- Closes the rear of a robot arm's cast base and carries its connections; it comes off with the harness attached. 300 a year.
- Places are (across from the middle, up from the floor), in mm.
- Base opening: 172 wide, from 25 to 147 high. M5 threads round it at (±96; 20, 85, 150), (0; 16, 154) and (-96, 51); the last also takes a cable-tie holder.
- Power socket at (0, 126): cut-out 112 x 35, four M4 screws at 130 x 32.
- Signal socket at (25, 64): cut-out 86 x 35, four M4 screws at 103 x 32.
- M14 air union at (-52, 86), with its own nut. M5 earth screw at (-52, 40), which needs bare metal.
- Inside, two M5 pillars at (±32, 34) hold the harness grip.
- A flat gasket seals it to the base, IP54. Room: 214 wide, up to 190 high.

Nearly everything here is screwed on from one side, and loose nuts inside would be lost in the base. So the plate itself carries the threads: eight M4 for the sockets, and M5 for the earth screw and the two pillars. In 4 mm of S235 an M4 thread has a full diameter of engagement.

The plate is flat, so I laser-cut it with both cut-outs, the 14.5 mm union hole and the nine 5.5 mm screw holes, then drill and tap the threads in a jig.

At 208 x 151 mm it overlaps the opening by 18 mm at the sides, 16 below and 13 above, which gives the gasket a land all round. The screws stand no more than about 96 mm apart, and 4 mm of steel stays flat enough between them to keep the gasket squeezed. It is tumbled and painted, with the earth point masked.

CAD program (build123d, mm):

```python
"""Connector plate."""

from math import radians, tan
from typing import NamedTuple
from build123d import *

UP, DOWN = Vector(0, 0, 1), Vector(0, 0, -1)
FAR = Vector(0, 1, 0)
FRONT, REAR = Vector(1, 0, 0), Vector(-1, 0, 0)
ORIGIN = Vector(0, 0, 0)


class Seat(NamedTuple):
    """A round machined floor, open toward `way` for `rise`; `cored` is the hole that it has before."""
    name: str
    way: Vector
    floor: Vector
    d: float
    rise: float
    cored: float = 0
    fit: bool = False


class Taper(NamedTuple):
    """The lead-in of a bore of `d` that an O-ring is pushed into; it opens toward `way`, and the mouth is cleared for `rise`."""
    name: str
    way: Vector
    mouth: Vector
    d: float
    rise: float


class Flat(NamedTuple):
    """A machined floor of any outline at `level`, open toward `way` for `rise`."""
    name: str
    way: Vector
    level: float
    outline: list
    rise: float


class Holes(NamedTuple):
    """Holes that open toward `way`. Kinds: drill, tap, tap through, ream, counterbore, countersink."""
    name: str
    way: Vector
    mouths: list
    d: float
    depth: float
    kind: str = "drill"
    fine: float = 0  # the pitch of a thread that isn't coarse

    @property
    def pitch(self):
        return self.fine or PITCH.get(self.d, 0)


class Socket(NamedTuple):
    """A heavy-duty bulkhead housing: its place on the plate, and its lengths."""
    at: tuple
    length: float
    hood: float
    cutout: tuple
    holes: tuple


class Pillar(NamedTuple):
    """A hexagon pillar with a stud, `threads` long, at its foot; the thread in its top is 4 longer."""
    size: int
    across: float
    length: float
    threads: float


def rect(u0, u1, v0, v1, r=0):
    """Outlines are corners (u, v, radius): (x, y) seen along z, (x, z) along y, (y, z) along x."""
    return [(u0, v0, r), (u1, v0, r), (u1, v1, r), (u0, v1, r)]


def about(u, v, width, height, r=0):
    return rect(u - width / 2, u + width / 2, v - height / 2, v + height / 2, r)


def spot(way, level, u=0, v=0):
    """The point (u, v) of an outline that lies square to `way` at `level`."""
    return Vector(level, u, v) if way.X else Vector(u, level, v) if way.Y else Vector(u, v, level)


def spots(way, level, places):
    return [spot(way, level, u, v) for u, v in places]


def grid(u, v, du, dv):
    return [(u + i * du / 2, v + j * dv / 2) for i, j in ((-1, -1), (1, -1), (1, 1), (-1, 1))]


LEAD_IN = 0.8  # chamfer at the mouth of a pilot bore
TAPER_ANGLE, TAPER_LENGTH = 20, 2  # lead-in for an O-ring, ISO 3601-2; its edges are rounded by hand
TAPER_FLARE = TAPER_LENGTH * tan(radians(TAPER_ANGLE))
GASKET = 0.8
PITCH = {3: 0.5, 4: 0.7, 5: 0.8, 6: 1, 8: 1.25, 10: 1.5, 12: 1.75, 16: 2}
CLEAR = {3: 3.4, 4: 4.5, 5: 5.5, 6: 6.6, 8: 9, 10: 11, 12: 13.5, 16: 18}
BOX_REAR = -323
PLATE, PLATE_T = rect(-104, 104, 9, 160, 6), 4
PLATE_FACE = BOX_REAR - GASKET - PLATE_T
PLATE_SCREWS = [(y, z) for y in (-96, 96) for z in (20, 85, 150)] + [(0, 16), (0, 154)]
SOCKETS = {"power": Socket((0, 126), 140, 120, (112, 35), (130, 32)), "signal": Socket((25, 64), 113, 93, (86, 35), (103, 32))}  # sizes 24B and 16B
AIR_INLET, EARTH_STUD, TAB_FOOT = (-52, 86), (-52, 40), (-96, 51)
PLATE_FIXINGS = PLATE_SCREWS + [TAB_FOOT]
UNION_THREAD = 14
BASE_LOOP = 34
GRIP_PILLAR, GRIP_PILLARS = Pillar(5, 8, 80, 7), [(-32, BASE_LOOP), (32, BASE_LOOP)]
PLATE_HOLES = [
    Holes("socket", REAR, spots(REAR, PLATE_FACE, [p for socket in SOCKETS.values() for p in grid(*socket.at, *socket.holes)]), 4, PLATE_T, "tap through"),
    Holes("earth stud", REAR, spots(REAR, PLATE_FACE, [EARTH_STUD]), 5, PLATE_T, "tap through"),
    Holes("grip pillar", REAR, spots(REAR, PLATE_FACE, GRIP_PILLARS), GRIP_PILLAR.size, PLATE_T, "tap through"),
]


def facing(point, way, across=None):
    return Plane(point, across or (FAR if way.X else FRONT), way)


def on(point, way, across=None):
    """Places a piece with its z along `way`."""
    return facing(point, way, across).location


def seen(outline, way):
    """An outline in the coordinates of the plane that faces `way`."""
    flip = -1 if way in (DOWN, FAR, REAR) else 1
    return [(u, flip * v, *r) for u, v, *r in outline]


def profile(outline):
    with BuildSketch() as sketch:
        Polygon(*[corner[:2] for corner in outline], align=None)
        for u, v, *r in outline:
            if r and r[0]:
                fillet(sketch.vertices().sort_by_distance((u, v, 0))[0], r[0])
    return sketch.sketch.face()


def prism(outline, way, level, depth, edge=0):
    """An outline at `level`, extruded toward `way`; `edge` rounds both ends."""
    with BuildPart() as part:
        extrude(profile(seen(outline, way)), depth, UP)
        if edge:
            fillet(part.faces().filter_by(Plane.XY).edges(), edge)
    return part.part.moved(on(spot(way, level), way))


def revolved(outline, way=UP, at=ORIGIN):
    """Corners (radius, along `way`, rounding) turned about the line through `at`."""
    with BuildPart() as part:
        revolve(Plane.XZ * profile(outline), Axis.Z)
    return part.part.moved(on(at, way))


def rod(at, way, d, length):
    return Solid.make_cylinder(d / 2, length, facing(at, way))


def tap_drill(holes):
    return round(holes.d - holes.pitch + 0.001, 1)


def drilled_depth(holes):
    """How far the drill's full diameter goes."""
    return holes.depth + {"tap": 3 * holes.pitch, "ream": 2}.get(holes.kind, 0)


def removal(cut):
    """The solids that a machined feature takes away."""
    if isinstance(cut, Flat):
        return [prism(cut.outline, cut.way, cut.level, cut.rise)]
    if isinstance(cut, Seat):
        r, lead = cut.d / 2, LEAD_IN * cut.fit
        mouth = [(r, cut.rise - lead), (r + lead, cut.rise)] if lead else [(r, cut.rise)]
        return [revolved([(0, 0), (r, 0), *mouth, (0, cut.rise)], cut.way, cut.floor)]
    if isinstance(cut, Taper):
        r, start = cut.d / 2 + TAPER_FLARE, -TAPER_LENGTH
        return [revolved([(0, start), (cut.d / 2, start), (r, 0), (r, cut.rise), (0, cut.rise)], cut.way, cut.mouth)]
    r, deep = cut.d / 2, drilled_depth(cut)
    core = {"tap": tap_drill(cut) / 2, "ream": r - 0.1}.get(cut.kind, r)
    if cut.kind == "countersink":
        section = [(0, -r), (r, 0), (0, 0)]
    elif core < r:
        section = [(0, -deep), (core, -deep), (core, -cut.depth), (r, -cut.depth), (r, 0), (0, 0)]
    else:
        section = [(0, -deep), (r, -deep), (r, 0), (0, 0)]
    hole = revolved(section)
    return [hole.moved(on(mouth, cut.way)) for mouth in cut.mouths]


def machine(part, cuts):
    """Cuts machined features, one after the other, from the part that is being built."""
    shape = part.part
    for cut in cuts:
        shape = shape.cut(*removal(cut))
    add(shape, mode=Mode.REPLACE)


def sheet(outline, way, level, thickness, holes=(), windows=()):
    """A flat cut piece; holes are (places, diameter)."""
    with BuildPart() as part:
        add(prism(outline, way, level, thickness))
        for window in windows:
            add(prism(window, way, level, thickness), mode=Mode.SUBTRACT)
        for places, d in holes:
            add([rod(at, way, d, thickness) for at in spots(way, level, places)], mode=Mode.SUBTRACT)
    return part.part


def plate_blank():
    return sheet(PLATE, FRONT, PLATE_FACE, PLATE_T, [(PLATE_FIXINGS, CLEAR[5]), ([AIR_INLET], UNION_THREAD + 0.5)], [about(*socket.at, *socket.cutout, 3) for socket in SOCKETS.values()])


with BuildPart() as part:
    add(plate_blank())
    machine(part, PLATE_HOLES)

result = part.part
```
